A motor's shaft seal must keep gearbox oil and coolant out for years, but the shaft itself is soft steel. A separate running track is wanted.
- Shaft seat: 35.01, from station 0 rearward. In front of it the shaft is 32.
- Seal: for a track of 42, 7 wide, from station 1.5 to 8.5. It is pushed on from the front, after the track is in place.
- Behind, a circlip's groove begins at station 9.9, and its ring at 10.
- Speed: 4,500 rpm. Chips and grit may reach the lip.
- It may not turn on the shaft or let oil pass under it.
- 3,000 a year.

The lip rubs at π x 0.042 x 75 = 9.9 m/s, with grit about, so the track has to be hard and smooth. 100Cr6 is turned from tube, hardened to 60 HRC and ground.

The bore is 34.95. That makes 0.06 of interference on the shaft, which holds the sleeve against the lip's drag and closes the way under it. The wall is 3.5.

At 9 long, it sits from station 0.5 to 9.5: 1 more than the seal at each end, and 0.5 short of the circlip.

The front edge has a lead-in, 2 long and 1.1 deep, for the seal's lip to slide up. The free lip of a seal for 42 is about 40.5. A lead-in only 0.5 deep would begin at 41, 0.5 too wide, so the lip would catch on the corner and might be cut; this one begins at 39.8. Its edges are rounded by 0.3, and it runs out at station 2.6, 0.9 in front of where the lip runs. The bore is chamfered at the rear end, which goes onto the shaft first.

CAD program (build123d, mm):

```python
"""Seal sleeve. The hardened track of the shaft seal. z = 0 is its front end, at station 0.5, and z runs rearward."""

from build123d import *

SEAL = (42, 62, 7)
SLEEVE_L = 9
FRONT_BEARING = (35, 72, 17)
SLEEVE_PRESS = 0.06


def half_section(*points):
    """A closed outline of (radius, z) to revolve about z."""
    with BuildSketch(Plane.XZ) as s:
        with BuildLine():
            Polyline(*points, close=True)
        make_face()
    return s.sketch


FRONT_JOURNAL = FRONT_BEARING[0] + 0.01
SLEEVE_BORE = FRONT_JOURNAL - SLEEVE_PRESS

with BuildPart() as p:
    inner, outer = SLEEVE_BORE / 2, SEAL[0] / 2
    # the lead-in begins at 39.8, below the seal's free lip of about 40.5, and has rounded edges
    revolve(half_section((inner, 0), (outer - 1.1, 0), (outer, 2), (outer, SLEEVE_L), (inner + 0.5, SLEEVE_L), (inner, SLEEVE_L - 0.5)), Axis.Z)
    fillet([e for e in p.edges().filter_by(GeomType.CIRCLE) if e.radius > outer - 2 and e.center().Z < 3], 0.3)

result = p.part
```
